- Closes the top of a small steam valve, holds down its spring and guides its stem. Two a machine, 3,000 a year.
- Heights are from the rim of the valve's body, which is 21 mm across and tapped M16 × 1, 9 mm deep.
- Spring: 10 mm outside; its upper end must sit 7 mm below the rim, every time, because that sets the opening pressure.
- Stem: 5 mm, sliding. A 6.8 mm shoulder on it stands 10 mm below the rim when shut and must be stopped after 3 mm of lift.
- Hand lever: pivots in the stem 7.1 mm above the rim. Turned upright, it stands on the cap with its end 5.5 mm from the pivot, and must then hold the stem 1.4 mm up.
- Force from inside: under 33 N, since the steam stays below 2.86 bar and acts on a 12 mm disc.
- Steam, disinfectant. Users should not undo it by hand.

Three heights matter: the spring's seat, the stem's stop and the lever's platform. I put them all on one turned piece that screws home against a shoulder, so the spring's length does not depend on how far someone turns the cap.

- The threaded part reaches 7 mm below the shoulder. Its flat end holds the spring and also stops the stem's shoulder after 3 mm.
- The flange is 3 mm thick. With the pivot 7.1 mm above the rim, a 5.5 mm lever end standing on it lifts the stem 7.1 to 8.5 mm, which is the 1.4 mm asked for.
- The 5.2 mm bore guides the 5 mm stem over 10 mm with 0.1 mm all round.
- A 1.5 mm relief under the flange lets it seat fully on the rim.
- Two 2.5 mm holes, 17 mm apart, take a pin spanner, and the thread is set with threadlocker, so fingers alone do not undo the cap.

At 33 N strength is no concern. C360 brass is chosen because it turns quickly and stands steam, and it is plated against the disinfectant.

The model, in CadQuery:

```python
"""Valve cap."""

import cadquery as cq

VALVE_D = 21
CAP_THREAD = 16
CAP_IN = 7
CAP_H = 3
STEM_D = 5
KEY_R, KEY_D, KEY_H = 8.5, 2.5, 1.8  # holes in the cap for a pin spanner


def turned(profile):
    """A body of revolution about z from its (r, z) outline."""
    return cq.Workplane("XZ").polyline(profile).close().revolve(360, (0, 0, 0), (0, 1, 0))


def drilled(d, depth):
    """A hole down from z = 0, with the drill's point."""
    return turned([(0, 0), (d / 2, 0), (d / 2, -depth), (0, -depth - 0.3 * d)])


VALVE_CAP = [(CAP_THREAD / 2 - 0.7, -CAP_IN), (CAP_THREAD / 2, 0.7 - CAP_IN), (CAP_THREAD / 2, -1.5), (CAP_THREAD / 2 - 0.8, -1.5), (CAP_THREAD / 2 - 0.8, 0),
             (VALVE_D / 2 + 0.5, 0), (VALVE_D / 2 + 0.5, CAP_H - 0.5), (VALVE_D / 2, CAP_H)]

cap = turned([(STEM_D / 2 + 0.1, -CAP_IN), *VALVE_CAP, (STEM_D / 2 + 0.1, CAP_H)])
for y in (-KEY_R, KEY_R):
    cap = cap.cut(drilled(KEY_D, KEY_H).translate((0, y, CAP_H)))

result = cap
```
